- Carries one side of a sliding drawer; needed left and right, 400 a year.
- Datum: cabinet side's inner face x 0, inward positive; midway between posts y 0; mid-height z 0.
- Posts fill x 0–26 beyond y ±132; their corners are rounded to 3.
- Front rail: rear face at y −146, top at z 11, underside at z −11. The drawer must pass level from rail to runner.
- The drawer's side slides over x 27–37. A guide sits on x 0–26, and a block that stops the drawer on x 26–42, from y 130 back.
- A thin board's 5 mm tongue, centred on z 0, reaches in to x 37.5.
- Back panel at y 173.5.
- Load: 20 N, or 40 N if the drawer leans to one side. Heated bedroom.

Beech, waxed, gives the drawer a hard and smooth track. The strip is sawn 22 thick, level with the rail, and 42 wide, so the drawer's side is supported across its full 10 mm.

Notches cut on the router let the ends run on beside the posts. Their inside corners keep the 3 mm cutter radius, which matches the posts' rounded edges. The front end stops 0.5 short of the rail.

The board's groove is 5.2 high and 5 deep. Its floor is at x 37, just where the drawer's track ends, so no wood is cut away under the load. Because the groove is centred in the height, the same piece turns over to serve the other side.

Three 6 mm dowels, 100 apart, locate the strip on the cabinet's side while the glue sets.

The model, in FreeCAD:

```python
"""Runner."""

import FreeCAD as App
import Part
from FreeCAD import Vector

WIDTH = 400
DEPTH = 360
POST = 48
ARRIS_R = 3
HALF = WIDTH / 2 - POST  # half of the opening
SPAN = DEPTH - 2 * POST  # between front and rear post
FIT, SLACK = 0.1, 0.5  # glue line at each cheek, and room at the floor of a joint or at a sawn end
GROOVE = 5
PLY_TONGUE = 5  # the thin board's edges are cut to this, as 6 plywood comes from 5.4 to 6.5 thick
RAIL_D = 34
MIDDLE_H = 22
SIDE_T, SIDE_INSET = 18, 4
SIDE_X = WIDTH / 2 - SIDE_INSET - SIDE_T  # inner face
BEARER_W = 42
DOWEL_D, DOWEL_L = 6, 25  # standard beech dowel
DOWEL_HOLE = DOWEL_L / 2 + SLACK
DOWEL_YS = (-100, 0, 100)

RUNNER_END = DEPTH / 2 - RAIL_D - SLACK
NOTCH_X = SIDE_X - HALF + FIT
NOTCH_Y = SPAN / 2 - FIT

# The runner, notched around the posts at both ends
outline = [
    (0, -NOTCH_Y),
    (NOTCH_X, -NOTCH_Y),
    (NOTCH_X, -RUNNER_END),
    (BEARER_W, -RUNNER_END),
    (BEARER_W, RUNNER_END),
    (NOTCH_X, RUNNER_END),
    (NOTCH_X, NOTCH_Y),
    (0, NOTCH_Y),
]
points = [Vector(x, y, -MIDDLE_H / 2) for x, y in outline]
runner = Part.Face(Part.makePolygon(points + points[:1])).extrude(Vector(0, 0, MIDDLE_H))

# The inner corners of the notches keep the cutter's radius
corners = [
    edge for edge in runner.Edges
    if abs(edge.CenterOfMass.x - NOTCH_X) < 1e-4
    and abs(abs(edge.CenterOfMass.y) - NOTCH_Y) < 1e-4
]
runner = runner.makeFillet(ARRIS_R, corners)

# The groove for a board
groove_h = PLY_TONGUE + 2 * FIT
groove = Part.makeBox(
    GROOVE, 2 * RUNNER_END, groove_h,
    Vector(BEARER_W - GROOVE, -RUNNER_END, -groove_h / 2),
)

dowel_holes = [
    Part.makeCylinder(DOWEL_D / 2, DOWEL_HOLE, Vector(0, y, 0), Vector(1, 0, 0))
    for y in DOWEL_YS
]

result = runner.cut([groove] + dowel_holes)
Part.show(result)
```
